An idler gear in a greased housing needs a fixed axle, two per machine and 300 a year. Datum is the housing wall's inner face. The wall has a 20 mm H7 hole, 12 mm long, ending outside in a counterbore 24.5 mm across. A motor flange, fitted later, lies 6 mm above the counterbore's floor and covers about two thirds of it. Inside, the gear runs on two 6002 bearings (15 mm bore) with a spacer between them: 22 mm in all, starting 3 mm from the wall. Their inner rings stand still and must slide on by hand, then be held endwise. The gear's two meshes together push sideways with 950 N at the middle of that stack. No grease may leak out past the axle.

Held from one side only, the axle is a short cantilever, turned from C45 in one piece 45 mm long.

Its seat is 20.04 mm in diameter, a 0.04 mm press fit that holds the pin and keeps the grease in. The seat is 15 mm long, so 3 mm of it stands inside the wall and forms the shoulder for the bearings. A head, 24 mm across and 4 mm high, stops the pin in the counterbore. It stays 2 mm below the motor's flange, which keeps the pin from backing out.

The journal is 14.99 mm, so the rings slide on by hand. Where it meets the shoulder, the lever is 11 mm: 950 × 11 / 331 mm³ = 32 MPa. A circlip groove at the end of the stack holds the bearings, outside the loaded length. Both seats are ground.

The model, in FreeCAD:

```python
"""Idler pin. z = 0 is the bearing stack's end at the circlip; z points out of the housing, whose wall's inner face lies at z = 25."""

import FreeCAD as App
import Part
from FreeCAD import Vector

LEAD_IN = 0.5  # chamfer on bores, pilots and shaft ends
PRESS = {8: 0.03, 12: 0.04, 20: 0.04, 25: 0.05, 35: 0.03, 42: 0.06, 100: 0.08, 150: 0.09}  # a press or shrink fit's interference, by its diameter


def pressed(d):
    return d + PRESS[d]


IDLER = (2, 36, 22)
UNIT_DEPTH = 118
IDLER_BEARING, IDLER_Z, PIN_D, PIN_HEAD, PIN_CLIP = (6002, 15, 32, 9), 77, 20, (24, 4), (1, 14.3, 1.1)
IDLER_JOURNAL = IDLER_BEARING[1] - 0.01  # g6: the inner rings stand still, and slide on by hand

start = -4
shoulder = IDLER[2]
head = UNIT_DEPTH - PIN_HEAD[1] - IDLER_Z
end = UNIT_DEPTH - IDLER_Z
journal_r = IDLER_JOURNAL / 2
press_r = pressed(PIN_D) / 2
head_r = PIN_HEAD[0] / 2
groove_r = PIN_CLIP[1] / 2

# (r, z) of the half section
half_section = [
    (0, start),
    (journal_r - LEAD_IN, start),
    (journal_r, start + LEAD_IN),
    # circlip groove
    (journal_r, -PIN_CLIP[2]),
    (groove_r, -PIN_CLIP[2]),
    (groove_r, 0),
    (journal_r, 0),
    # press fit in the wall
    (journal_r, shoulder),
    (press_r - LEAD_IN, shoulder),
    (press_r, shoulder + LEAD_IN),
    (press_r, head),
    # head
    (head_r - LEAD_IN, head),
    (head_r, head + LEAD_IN),
    (head_r, end - LEAD_IN),
    (head_r - LEAD_IN, end),
    (0, end),
]

points = [Vector(r, 0, z) for r, z in half_section]
profile = Part.Face(Part.makePolygon(points + [points[0]]))
pin = profile.revolve(Vector(0, 0, 0), Vector(0, 0, 1), 360)

result = pin
Part.show(result)
```
